One pin joins the sprung plate of a drive unit to the motor bracket that rocks beneath it, 3 degrees each way, all day, in some dust.

From the pin's middle, on either side: a sintered bronze bush with a 12 mm bore, from 52.4 to 64.4 mm, belongs to the bracket. A 5 mm steel ear, bored 12 H7, from 65 to 70 mm, belongs to the plate. Nothing else stands within 85 mm of the middle.

Each end sees up to 820 N across the pin, from springs and braking together. Thrust along the pin passes from bush flange to ear and doesn't load it. A fitter must be able to draw the pin out to separate the two halves. 150 a year.

Between the middle of a bush and the middle of an ear there are only 9 mm. So 820 N bends the 12 mm pin with 7.5 N m, or about 44 MPa. Strength is no issue; wear is, since small swings in dust rub the same spot.

I therefore take 42CrMo4, induction harden the surface and grind it to 11.97 mm. It runs freely in the bronze and slides through both ears by hand.

As no thrust reaches it, two DIN 471 circlips keep it in. Their grooves, 11.5 mm across and 1.1 mm wide, start 70.6 mm from the middle, 0.6 mm outside the ears. With 2.5 mm of land beyond each groove the pin is 148.4 mm long.

Both ends are alike and have 0.8 mm chamfers, so they are turned the same way in a collet, and the pin can go in either way round.

The part in build123d (millimetres):

```python
"""Rocker pin."""

from build123d import *

SHAFT_LEAD = 0.8
PIN_D = 12
PIN_PLAY = 0.03
ROCKER_T = 5
ROCKER_Y = 65
CIRCLIP = {12: (11.5, 1, 1.1, 1.8, 3.3), 20: (19, 1.2, 1.3, 2.6, 4)}  # DIN 471: groove, thickness, groove width, back, lug
PIN_CLIP_Y = ROCKER_Y + ROCKER_T + 0.6
PIN_L = 2 * (PIN_CLIP_Y + 3.6)

groove, _, wide = CIRCLIP[PIN_D][:3]
with BuildPart() as pin:
    Cylinder((PIN_D - PIN_PLAY) / 2, PIN_L)
    chamfer(pin.edges().filter_by(GeomType.CIRCLE), SHAFT_LEAD)
    with BuildSketch(Plane.XY.offset(PIN_CLIP_Y + wide / 2), Plane.XY.offset(-PIN_CLIP_Y - wide / 2)):  # DIN 471 grooves
        Circle(PIN_D)
        Circle(groove / 2, mode=Mode.SUBTRACT)
    extrude(amount=wide / 2, both=True, mode=Mode.SUBTRACT)

result = pin.part
```
